An insulated incubator door needs an inner skin that closes its foam and carries its gasket. Datum: the door's middle, on the face that looks at the cabinet, 12.2 mm from the cabinet's front.

- Glued to a steel shell whose opening is 606 x 812 mm. The shell measures 660 x 838 mm outside.
- Gasket strips, 12 mm wide, are glued on. Their centre lines lie 305.5 mm to each side, 381 mm up and 411 mm down.
- An inner door's knob stands 28.8 mm past the datum face; its hinge brackets reach 281 mm to the side and 384 mm down.
- Hose ports face the door above the top gasket.
- Wiped with ethanol, near 40 °C.
- 3,000 a year; tooling money is short.

The knob asks for a recess, and the gasket for a flat rim around it. A large shallow tray of this kind forms well from sheet over one tool, which keeps the tooling cheap. I start with 2 mm ABS and count on 1.8 mm after forming.

The recess is 31 mm deep, 2.2 mm more than the knob needs. It measures 590 x 770 mm at the rim, which clears the brackets. The walls slope by 6 degrees so the part leaves the tool, and the floor edge is rounded at 5 mm.

A 4 mm radius at the mouth ends 0.9 mm before the side gaskets begin, so these lie on flat sheet. The recess sits 15 mm below the middle. That leaves a 47 mm rim at the top, which takes the gasket and faces the hose ports. At 624 x 834 mm, the liner overlaps the shell's opening by 9 mm at the sides and 11 mm at top and bottom for glue.

The model, in CadQuery:

```python
"""Door liner."""

import cadquery as cq

LINER_W, LINER_H, LINER_T = 624, 834, 1.8
RECESS_W, RECESS_H, RECESS_DEPTH, RECESS_Z, RECESS_R = 590, 770, 31, -15, 20


def plug(w, h, r, depth, draft, floor_r, rim_r, grow=0):
    """The inside of a drawn or formed dish, standing on its plate; grow gives the outside."""
    outline = cq.Sketch().rect(w + 2 * grow, h + 2 * grow).vertices().fillet(r + grow)
    plate = (
        cq.Workplane("XY")
        .workplane(offset=-20)
        .rect(w + 120, h + 120)
        .extrude(20 + grow)
    )
    rim = cq.selectors.BoxSelector(
        (-w / 2 - 30, -h / 2 - 30, grow - 0.1),
        (w / 2 + 30, h / 2 + 30, grow + 0.1),
    )
    return (
        cq.Workplane("XY")
        .placeSketch(outline)
        .extrude(depth + grow, taper=draft)
        .faces(">Z")
        .edges()
        .fillet(floor_r + grow)
        .union(plate)
        .edges(rim)
        .fillet(rim_r - grow)
    )


def liner_plug(grow=0):
    return plug(RECESS_W, RECESS_H, RECESS_R, RECESS_DEPTH, 6, 5, 4, grow).translate((0, RECESS_Z, 0))


result = (
    liner_plug(LINER_T)
    .cut(liner_plug())
    .intersect(cq.Workplane("XY").rect(LINER_W, LINER_H).extrude(2 * RECESS_DEPTH))
)
```
